In this servo a fixed tower stands in the middle of the second wheel, so the wheel has to carry its torque up and over it. Heights are in mm above the deck; radii are from the wheel's axis.

The tower is 7.4 across and ends at 4.6. The driving pinion has 12 teeth, module 0.3, 20 degrees, shift +0.45, on an axis 9.15 away, with teeth from 1.3 to 2.85; the ratio is 4 : 1. Another wheel turns below, up to 1.3. On the driving pinion's axis there is also a gear 7.2 across from 3.0 up, and a large wheel from 6.2 up.

The output side is a 10-tooth, module 0.3 pinion of shift +0.35, entering from above. Its teeth are ground to 3.3 across between 4.8 and 6.0, with a shoulder at 6.0. It takes up to 0.32 N m, at stall, and turns at up to 825 rpm under light load, greased. 5,000 needed yearly.

The wheel becomes a toothed rim with a hollow drum on top. The drum's 7.9 mm bore clears the tower by 0.25 mm a side. Its 9.5 mm outside leaves 0.8 mm of wall and the same gap to the neighbouring gear. The roof, 1.2 mm thick, starts 0.2 mm above the tower and ends 0.2 mm below the large wheel.

The rim has 48 teeth, is 15.06 mm across and 1.2 mm thick, and stands 0.3 mm above the wheel below.

The roof's hole is broached with ten slots that key the pinion's teeth and grip their tips by 0.015 mm. At 0.32 N m the slot flanks see under 100 MPa. 16MnCr5 lets the rim be case-hardened for wear while the roof stays soft and yields to the hard pinion. The blank is turned from both sides, and its top is ground to set the pinion's height.

CAD program (CadQuery, mm):

```python
"""Second wheel. Height 0 is the rim's underside, 1.6 above the deck.
WHEEL_2_Z and DRUM_TOP count from the case's base, 28.2 below the deck."""

from math import acos, cos, pi, radians, sin, tan
import cadquery as cq

EDGE, BLEND, LEAD_IN = 0.15, 0.2, 0.3
PRESSURE_ANGLE, BACKLASH = 20, 0.015


class Gear:
    def __init__(self, module, teeth, shift, backlash=BACKLASH):
        self.module, self.teeth, self.shift, self.backlash = module, teeth, shift, backlash


class Stub:
    def __init__(self, tips, hole, grip):
        self.tips, self.hole, self.grip = tips, hole, grip


WHEEL_2 = Gear(0.3, 48, 0.1)
PINION_2 = Gear(0.3, 10, 0.35)
WHEEL_2_Z, WHEEL_2_T = 29.8, 1.2
DRUM_D, DRUM_TOP, DRUM_BORE, DRUM_ROOF = 9.5, 34.2, 7.9, 1.2
STUB_2 = Stub(3.3, 2.8, 0.015)
STUB_PLAY = 0.04                                    # across each keyed tooth
TOOTH_EDGE = 0.1


def polar(r, angle):
    return r * cos(angle), r * sin(angle)


def tip_d(gear):
    return gear.module * (gear.teeth + 2 + 2 * gear.shift)


def root_d(gear):
    return gear.module * (gear.teeth - 2.5 + 2 * gear.shift)


def half_tooth(gear, r):
    """Half the angle that a tooth spans at radius r."""
    a, pitch_r = radians(PRESSURE_ANGLE), gear.module * gear.teeth / 2
    thick = gear.module * (pi / 2 + 2 * gear.shift * tan(a)) - gear.backlash
    b = acos(min(1, pitch_r * cos(a) / r))
    return thick / (2 * pitch_r) + (tan(a) - a) - (tan(b) - b)


def teeth(gear):
    """A gear's outline, with one tooth on +X; the tips reach just past the turned blank."""
    root, tip, step = root_d(gear) / 2, (tip_d(gear) + BACKLASH) / 2, 2 * pi / gear.teeth
    radii = [root + (tip - root) * k / 4 for k in range(5)]
    flank = [(r, half_tooth(gear, r)) for r in radii]
    outline = cq.Workplane("XY").moveTo(*polar(root, -flank[0][1]))
    for k in range(gear.teeth):
        rising = [polar(r, k * step - half) for r, half in flank]
        falling = [polar(r, k * step + half) for r, half in reversed(flank)]
        outline = (
            outline.spline(rising[1:], includeCurrent=True)
            .threePointArc(polar(tip, k * step), falling[0])
            .spline(falling[1:], includeCurrent=True)
            .threePointArc(polar(root, (k + 0.5) * step), polar(root, (k + 1) * step - flank[0][1]))
        )
    return outline.close()


def stub_hole(pinion, stub):
    """Corners of the broached hole that grips the tips of a pinion's stub teeth, and keys their flanks."""
    inner, outer = stub.hole / 2, (stub.tips - stub.grip) / 2
    sides = [(inner, -1), (outer, -1), (outer, 0), (outer, 1), (inner, 1)]
    return [polar(r, 2 * pi * k / pinion.teeth + side * (half_tooth(pinion, r) + STUB_PLAY / (2 * r)))
            for k in range(pinion.teeth) for r, side in sides]


def disc_profile(gear, thick):
    r = tip_d(gear) / 2
    return [(0, 0), (r - TOOTH_EDGE, 0), (r, TOOTH_EDGE), (r, thick - TOOTH_EDGE), (r - TOOTH_EDGE, thick), (0, thick)]


def drum_profile():
    """The second wheel's drum is hollow, to clear the tower."""
    r, bore, top = DRUM_D / 2, DRUM_BORE / 2, DRUM_TOP - WHEEL_2_Z
    return [(0, top - DRUM_ROOF), (bore, top - DRUM_ROOF), (bore, 0), *disc_profile(WHEEL_2, WHEEL_2_T)[1:-1],
            (r, WHEEL_2_T), (r, top - LEAD_IN), (r - LEAD_IN, top), (0, top)]


def is_drum_foot(edge):
    return (edge.geomType() == "CIRCLE"
            and abs(2 * edge.radius() - DRUM_D) < 0.001
            and abs(edge.Center().z - WHEEL_2_T) < 0.001)


top = DRUM_TOP - WHEEL_2_Z
wheel = (
    cq.Workplane("XZ")
    .polyline(drum_profile())
    .close()
    .revolve(360, (0, 0, 0), (0, 1, 0))
    .intersect(teeth(WHEEL_2).extrude(top))
    .edges()
    .filter(is_drum_foot)
    .fillet(BLEND)
)
wheel = (
    wheel.faces(">Z")
    .workplane(origin=(0, 0, top))
    .cskHole(STUB_2.hole - 2 * TOOTH_EDGE, STUB_2.hole + 2 * EDGE, 90, depth=top)
)
broach = cq.Workplane("XY").polyline(stub_hole(PINION_2, STUB_2)).close().extrude(top)

result = wheel.cut(broach)
```
